Please design the tray that carries the motor, gears and belt of a sweeping roller. Datum: the roller's axis and the end face of its housing. Heights run away from the housing; places are (ahead, up).

The housing has a 14.3 mm opening round the axis, through a wall 2 mm thick, and pilot holes for 2.2 mm screws at 40, 0 and −25.5, 0. The motor lies on the housing's side at 38, 21.1, with a 10 mm pilot and two M2.5 threads 16 mm apart, square to the line to the next shaft. That is a fixed 2 mm pin, 12 long, at 25.9, 16.2. Its gear, of 10.3 mm radius, and the roller's pulley, of 11.1, stay between heights 2.2 and 10.8. The pulley's shaft runs in an 8 × 11 × 4 bush. A lid on the tray holds the outer ends of pin and pulley.

A jam gives 20 N of belt pull. The belt is closed, without a tensioner. Dust must stay out. 100,000 a year.

With no tensioner, the 30.6 mm between pin and pulley has to hold by itself. So one floor carries both inner seats and one lid both outer ones, all moulded in PA6 with 30% glass, which creeps little under 20 N.

The tray has 2 mm walls and is 11.3 mm high, so its rim stands half a millimetre above the gears. Its outline is drawn tight round the shafts, with a cavity of 12 mm radius for the pulley; at the gear, the nearest wall is 12.1 mm from the pin.

The bush is longer than the floor is thick. A boss of 14.2 mm therefore reaches 2 mm into the housing's opening, which also centres the drive on the roller. The bush is pressed in with 0.08 mm.

The pin stands in a blind hole with a floor of 1 mm, and a low boss keeps its gear 0.2 mm off. The hole is only 1.7 mm deep and has 0.06 mm of play, so the pin needs the lid to keep it upright. The motor's pilot fits a 10.1 mm hole. Two flat ears reach the housing's screws, and two bosses inside take those of a lid. The roots of the walls and of these two bosses are rounded by 0.6 mm.

CAD program (build123d, mm):

```python
"""Roller drive case. x runs backward, y up and z away from the housing: what the brief places ahead has a negative x."""

import math
from collections import namedtuple
from functools import cache
from build123d import *

WALL = 2
DRAFT = 0.6
PLAY = 0.2
SLIP = 0.06
TIGHT = 0.04
ROOT_R = 0.6
SIDES = (1, -1)  # the two opposite sides of a centre
SMALL_PILOT = 1.8
SMALL_HOLE = 2.5
SMALL_BOSS = 5
PINION = (12, 0.5)
JACK_GEAR = (40, 0.5)
GEAR_PIN = 2
PIN_FLOOR = 1
Can = namedtuple("Can", "d length shaft pilot pilot_h screw screw_r")
ROLLER_CAN = Can(27.7, 38, 2.3, 10, 2.6, 2.5, 8)
HEAD_SCREWS = [(-40, 0), (25.5, 0)]
BELT_LENGTH = 110
BELT_PITCH = 2
PULLEYS = (16, 32)
JACK_AT, DRIVE_CASE_H, DRIVE_CASE_SCREWS, ROLLER_BUSH = 2.9, 11.3, [(-47, 26), (9, 14)], (8, 11, 4)


def polar(r, angle, about=(0, 0)):
    return about[0] + r * math.cos(math.radians(angle)), about[1] + r * math.sin(math.radians(angle))


def bearing(a, b):
    return math.degrees(math.atan2(b[1] - a[1], b[0] - a[0]))


def centres(one, other):
    return (one[0] + other[0]) * one[1] / 2


PULLEY_R = [teeth * BELT_PITCH / 2 / math.pi for teeth in PULLEYS]
BELT_SLACK = BELT_LENGTH - math.pi * sum(PULLEY_R)
BELT_SPAN = (BELT_SLACK + math.sqrt(BELT_SLACK ** 2 - 8 * (PULLEY_R[1] - PULLEY_R[0]) ** 2)) / 4
JACK = polar(BELT_SPAN, 148)
ROLLER_MOTOR = polar(centres(PINION, JACK_GEAR), 158, JACK)
DRIVE_HULL = [(0, 0, 14), (*JACK, 13.2), (*ROLLER_MOTOR, 14), (*DRIVE_CASE_SCREWS[1], 3.4), (*DRIVE_CASE_SCREWS[0], 3.4)]
DRIVE_CLOCK = bearing(ROLLER_MOTOR, JACK) + 90
CUT = Mode.SUBTRACT


def discs(places, d):
    with BuildSketch() as s:
        with Locations(*[tuple(p) for p in places]):
            Circle(d / 2)
    return s.sketch


def disc(d, x=0, y=0):
    return discs([(x, y)], d)


def poly(*points):
    """A face through (x, y) corners; a corner given as [x, y] is the middle of an arc between its neighbours."""
    with BuildSketch() as s:
        with BuildLine():
            for k, p in enumerate(points):
                q = points[(k + 1) % len(points)]
                if isinstance(q, list):
                    ThreePointArc(p, tuple(q), points[(k + 2) % len(points)])
                elif not isinstance(p, list):
                    Line(p, q)
        make_face()
    face = s.sketch.face()
    return Sketch([face if face.normal_at().Z > 0 else -face])


def hull(circles, grow=0):
    """The outline of a band drawn tight round circles (x, y, r)."""
    outer = [max(circles, key=lambda c: polar(1, a)[0] * c[0] + polar(1, a)[1] * c[1] + c[2]) for a in range(0, 360, 3)]
    ring = [c for k, c in enumerate(outer) if c != outer[k - 1]]
    leave = [bearing(a, b) - math.degrees(math.acos((a[2] - b[2]) / math.dist(a[:2], b[:2]))) for a, b in zip(ring, ring[1:] + ring[:1])]
    points = []
    for k, c in enumerate(ring):
        start, sweep = leave[k - 1], (leave[k] - leave[k - 1]) % 360
        points += [polar(c[2] + grow, start, c), list(polar(c[2] + grow, start + sweep / 2, c)), polar(c[2] + grow, start + sweep, c)]
    return poly(*points)


def bar(a, b, w):
    return hull([(*a, w / 2), (*b, w / 2)])


def drafted(outline, z0, z1, draft=DRAFT, at=Plane.XY):
    """Solids of an outline from z0 to z1 on a plane, which narrow toward z1 by the draft."""
    way, solids = Vector(0, 0, 1 if z1 > z0 else -1), []
    for face in outline.faces():
        solid = Solid.extrude(face.moved(Location((0, 0, z0))), way * abs(z1 - z0))
        if draft:
            solid = solid.draft([f for f in solid.faces() if abs(f.normal_at().Z) < 0.5], Plane((0, 0, z0), z_dir=way), draft)
        solids.append(solid.moved(at.location))
    return solids


def pad(outline, z0, z1, draft=DRAFT, at=Plane.XY):
    add(drafted(outline, z0, z1, draft, at))


def pocket(outline, z0, z1, draft=DRAFT, at=Plane.XY):
    add(drafted(outline, z0, z1, draft, at), mode=CUT)


def hole(outline, z0, z1, at=Plane.XY):
    pocket(outline, z0, z1, 0, at)


def blend(builder, r, where=lambda at: True):
    """Rounds the sharp inside corners of what is built so far, or those whose middle lies in a given region."""
    sides, corners = {}, []
    for face in builder.faces():
        for edge in face.edges():
            sides.setdefault(edge, []).append(face)
    for edge, faces in sides.items():
        if len(faces) == 2 and where(at := edge @ 0.5) and faces[0].normal_at(at).cross(faces[1].normal_at(at)).dot(edge % 0.5) < -0.1:
            corners.append(edge)
    fillet(corners, r)


def lead_in(places, d, z, way):
    """Chamfers the mouths of holes that start at z and run in the given way."""
    add([Solid.make_cone(d / 2 + 0.3, d / 2 - 0.1, 0.4, Plane((*p, z), z_dir=(0, 0, way))) for p in places], mode=CUT)


def motor_screws(can, centre, clock):
    return [polar(s * can.screw_r, clock, centre) for s in SIDES]


def motor_holes(can, centre, clock):
    return disc(can.pilot + 0.1, *centre) + discs(motor_screws(can, centre, clock), can.screw + 0.2)


def gear_tray(circles, height, screws):
    """A gear case with the bosses for its cover."""
    pad(hull(circles), 0, height)
    pocket(hull(circles, -WALL), WALL, height, -DRAFT)
    pad(discs(screws, SMALL_BOSS), WALL, height)


@cache
def make_roller_drive_case():
    with BuildPart() as p:
        pad(bar(HEAD_SCREWS[0], ROLLER_MOTOR, 6) + bar(HEAD_SCREWS[1], (5, 0), 6), 0, WALL)
        gear_tray(DRIVE_HULL, DRIVE_CASE_H, DRIVE_CASE_SCREWS)
        blend(p, ROOT_R)
        hole(discs(DRIVE_CASE_SCREWS, SMALL_PILOT), DRIVE_CASE_H - 7, DRIVE_CASE_H)
        hole(motor_holes(ROLLER_CAN, ROLLER_MOTOR, DRIVE_CLOCK), 0, WALL)
        pad(disc(ROLLER_BUSH[1] + 3.2), 0, WALL - ROLLER_BUSH[2])
        pad(disc(SMALL_BOSS, *JACK), WALL, JACK_AT - PLAY)
        hole(disc(ROLLER_BUSH[1] - 2 * TIGHT), -WALL, WALL)  # the bush is shut in between the pulley and the roller
        lead_in([(0, 0)], ROLLER_BUSH[1] - 2 * TIGHT, WALL, -1)
        hole(disc(GEAR_PIN + SLIP, *JACK), PIN_FLOOR, JACK_AT)
        hole(discs(HEAD_SCREWS, SMALL_HOLE), 0, WALL)
    return p.part


result = make_roller_drive_case()
```
